Below the spindle head of an inspection arm, a plate closes the bearing housing and carries the guide nose on two bars. With the spindle axis as centre and the housing's lower face as z = 0, the housing spans x −35 to 32 and 80 mm across, has M4 threads at x −29 and 26, y ±33, and a 52 mm bore whose lower bearing, with an inner ring 44 mm outside, starts at z 2; a 28 mm spindle passes through. The bars, 20 x 8 mm, end at z −5 at y ±35, each with two M4 threads at x ±5.5; a switch block hangs at 27.5 mm radius and 210° on two M3 screws 15 mm apart, and a cable clip on one M3 at x −21.5, y 20. If the arm stalls against an obstacle the nose takes 190 N sideways, 220 mm down; the arm's mouth allows nothing beyond x −35, and two plates a year are needed.

The distance from housing to bars sets the plate at 5 mm, and its outline follows the housing, 67 x 80 mm, so nothing catches the arm. It is milled from aluminium plate because one side needs a raised ring.

That ring is 51.9 mm outside, 48 mm inside and 2 mm high. It centres the cover in the bore and stops the lower bearing's outer ring from dropping, without touching the inner one. The 30 mm hole leaves 1 mm round the spindle.

The bars hang on countersunk M4 screws put in from above, whose heads must lie flush under the housing. A stall gives 190 × 220/70 = about 600 N as a couple between the bars, or 300 N for each screw. The four cover screws sit at y ±33, almost in line with the bars, so the pull has a short way to the housing.

Three M3 threads through the plate take the switch block and the clip.

The model, in CadQuery:

```python
"""Bottom cover. Here z = 0 is the cover's own lower face, 5 mm below the housing's."""

import cadquery as cq

inner_circle = 310
arm_w = 80
arm_end = 275
head_clip_x = -21.5
cover_clip_y = 20
head_back = arm_end - inner_circle
head_front = 32
deck_t = 5
ball_d = 52
ball_z = (7, 31)
bottom_screws = [(x, y) for x in (-29, 26) for y in (-33, 33)]
sensor_angle = 210
mount_screw = 7.5
top_block_r = 27.5
bar_y = 35
bar_screw = 5.5
spindle_d = 28
CLEARANCE = {3: 3.4, 4: 4.5, 5: 5.5, 6: 6.6, 8: 9, 10: 11, 12: 13}
COUNTERSINK = 2.24  # head of ISO 10642, in screw diameters

bar_tops = [(x, y) for x in (-bar_screw, bar_screw) for y in (-bar_y, bar_y)]
bottom_spigot, bottom_bore = (ball_d - 4, ball_d - 0.1), spindle_d + 2

deck_top = cq.Workplane("XY", origin=(0, 0, deck_t))
sensor_top = deck_top.transformed(rotate=(0, 0, sensor_angle))

cover = (
    cq.Workplane("XY", origin=(head_back, 0, 0))
    .box(head_front - head_back, arm_w, deck_t, centered=(False, True, False))
    .copyWorkplane(deck_top)
    .circle(bottom_spigot[1] / 2)
    .circle(bottom_spigot[0] / 2)
    .extrude(ball_z[0] - deck_t)
    .copyWorkplane(deck_top)
    .pushPoints([(0, 0)])
    .hole(bottom_bore)
    .copyWorkplane(deck_top)
    .pushPoints(bottom_screws)
    .hole(CLEARANCE[4])
    .copyWorkplane(deck_top)
    .pushPoints(bar_tops)
    .cskHole(CLEARANCE[4], COUNTERSINK * 4, 90)
    .copyWorkplane(sensor_top)
    .pushPoints([(top_block_r, -mount_screw), (top_block_r, mount_screw)])
    .hole(3)
    .copyWorkplane(deck_top)
    .pushPoints([(head_clip_x, cover_clip_y)])
    .hole(3)
)

result = cover
```
